The upper end of a vertical ball screw hangs in this part, on a robot's lifting axis. Datum: the screw's axis at the part's underside; y points back.

- Bearings: two angular contact, 8 x 22 x 7 mm, stacked, put in from above. A 34 mm square retainer with M3 screws on a 23 mm square must clamp their outer rings.
- Axial load: up to 670 N either way.
- It mounts on a vertical plate at y = 19 with two M4 x 25 screws from the front, at x = ±19.5, 10 mm up. The plate is 10 mm thick.
- Guide rails on that plate leave 58 mm between them.
- Rubber stop pads, 10 mm across, are glued underneath at x = ±23, y = -8.
- A switch on the right side needs M3 threads at y = -10, 3 and 17 mm up.
- A cover passes at y = -30.5.
- 120 a year.

Both bearings have to sit in one true bore, parallel to the mounting face, so this is a milled 6061 block. At 57 mm wide it passes between the rails and still carries the stop pads whole. It is 44 mm deep and 20 mm high.

The 22 mm seat is 13.7 mm deep for 14 mm of bearings. The outer rings stand 0.3 mm proud, so the retainer presses on them and not on the block. Below the seat an 18 mm hole leaves a ledge that carries the outer ring and clears the inner one.

The screw's 670 N acts 19 mm from the plate: 12,700 N mm. Tipping over an edge 10 mm from the fixing screws, it loads each of the two with about 640 N, well under an M4's preload. Their heads are sunk 27 mm, leaving 17 mm under the head, so 25 mm screws go 8 mm into the plate. The counterbores pass the bearing seat with 4.5 mm of wall.

CAD program (CadQuery, mm):

```python
"""Z bearing block."""

import cadquery as cq

PITCH = {3: 0.5}
TAP_DRILL = {3: 2.5}
CLEAR = {4: 4.5}
COUNTERBORE = {4: 8}
BEARINGS = {"708": (8, 12.5, 22, 7)}  # bore, inner ring, outside, width
LEAD_IN = 0.5


def grid(us, vs):
    return [(u, v) for u in us for v in vs]


def both(u, middle=0):
    return middle - u, middle + u


def square(side, u=0, v=0):
    return grid(both(side / 2, u), both(side / 2, v))


SWITCH_BOLTS = both(7)
SCREW_OUT = 19
BLOCK_HALF = 28.5
BLOCK_BOLTS = both(19.5)
FIXED_H = 20
RETAINER_BOLTS = square(23)
Z_SWITCH_Y = -10


def tapped(body, face, spots, size, screw_in):
    """Blind tapped holes for a screw that goes in so far: two pitches more of thread, and two more of core hole."""
    return (
        body.copyWorkplane(face)
        .pushPoints(spots)
        .hole(size, screw_in + 2 * PITCH[size])
        .copyWorkplane(face)
        .pushPoints(spots)
        .hole(TAP_DRILL[size], screw_in + 4 * PITCH[size])
    )


FIXED_FRONT = -25
BLOCK_UNDER_HEAD = 17
BEARING_PROUD = 0.3  # the outer rings stand out of their block, so that the retainer clamps them

top = cq.Workplane("XY", origin=(0, 0, FIXED_H))
front = cq.Workplane("XZ", origin=(0, FIXED_FRONT, 0))
right = cq.Workplane("YZ", origin=(BLOCK_HALF, 0, 0))

part = (
    cq.Workplane("XY", origin=(0, FIXED_FRONT, 0))
    .box(2 * BLOCK_HALF, SCREW_OUT - FIXED_FRONT, FIXED_H, centered=(True, False, False))
    .copyWorkplane(top)
    .pushPoints([(0, 0)])
    .cboreHole(18, BEARINGS["708"][2], 2 * BEARINGS["708"][3] - BEARING_PROUD)
    .faces(">Z")
    .edges("%CIRCLE")
    .chamfer(LEAD_IN)
)
part = tapped(part, top, RETAINER_BOLTS, 3, 5)
part = (
    part.copyWorkplane(front)
    .pushPoints(grid(BLOCK_BOLTS, [FIXED_H / 2]))
    .cboreHole(CLEAR[4], COUNTERBORE[4], SCREW_OUT - FIXED_FRONT - BLOCK_UNDER_HEAD)
)
part = tapped(part, right, [(Z_SWITCH_Y, FIXED_H / 2 + z) for z in SWITCH_BOLTS], 3, 5)

result = part
```
